- Carries the two front castors of a 309 kg welding cart under its welded steel chassis.
- Datum: the chassis's front edge and its centre line. A 44.45 mm square tube runs across the front, and one along each side, with outer faces at ±340 mm.
- Castor axes: 73 mm back, 283 mm to each side. Each castor has a 90 mm square flange, 6 mm thick, with four M8 × 20 screws from below on a 70 mm square. Its wheel trails 40 mm behind the axis.
- Between castor and chassis there is room for 20 mm.
- Load: 1,520 N on one castor when the cart rocks on two diagonal wheels, three times that over a sill.
- Hands and cables pass along the edges.
- Needed: 200 a year.

Each screw has 14 mm left after the castor's flange. A 15.88 mm plate takes all of it in its own thread, so no nuts are needed inside the chassis. S235 welds to the tubes.

The blank is plasma cut, 144 × 676 mm, and stays 2 mm inside the chassis's outline at the front and sides. One plate across the cart puts all eight threads in one drilling jig.

The wheel stands 69 mm behind the front tube's inner face. Without counting the side tube's help, 4,560 N × 69 mm bends a strip as wide as the castor's flange. That is 315 N m on 3,780 mm³, or 83 MPa.

The edges are ground to a 0.4 mm chamfer on both faces for the hands and cables, and the corners have a 3 mm radius.

The model, in build123d:

```python
"""Front castor plate."""

from build123d import *

CART_L, CART_W = 1320, 680
PLATE_T = 15.88
EDGE_BREAK = 0.4  # ground on both faces, as the plate is too large to tumble
CUT = Mode.SUBTRACT


def grid(xs, ys):
    return [(x, y) for x in xs for y in ys]


def both(size):
    return (-size, size)


def rod(d, z0, z1, mode=Mode.ADD, at=((0, 0),)):
    """Cylinders along z."""
    add([Solid.make_cylinder(d / 2, abs(z1 - z0), Plane((x, y, min(z0, z1)))) for x, y in at], mode=mode)


def bore(d, z0, z1, at=((0, 0),)):
    rod(d, z0, z1, CUT, at)


def block(x0, x1, y0, y1, z0, z1, mode=Mode.ADD, r=0, along=Axis.Z):
    """A box between limits, with the edges along one axis rounded."""
    box = Solid.make_box(abs(x1 - x0), abs(y1 - y0), abs(z1 - z0), Plane((min(x0, x1), min(y0, y1), min(z0, z1))))
    add(box.fillet(r, box.edges().filter_by(along)) if r else box, mode=mode)


def break_edges(plate):
    """Chamfers every edge of a flat plate's two faces, before its screw holes go in."""
    chamfer([edge for face in plate.faces().filter_by(Plane.XY) for edge in face.edges()], EDGE_BREAK)


CASTOR_PLATE_L = 146
CASTOR_AT, CASTOR_BOLTS = ((73, 283), (CART_L - 52, 272)), grid(both(35), both(35))


def castor_holes(x, half_track):
    return [(x + dx, y + dy) for y in both(half_track) for dx, dy in CASTOR_BOLTS]


x0 = 2
x1 = CASTOR_PLATE_L
width = CART_W - 4
castor = CASTOR_AT[0]

with BuildPart() as plate:
    block(x0, x1, -width / 2, width / 2, 0, PLATE_T, r=3)
    break_edges(plate)
    bore(8, 0, PLATE_T, castor_holes(*castor))

result = plate.part
```
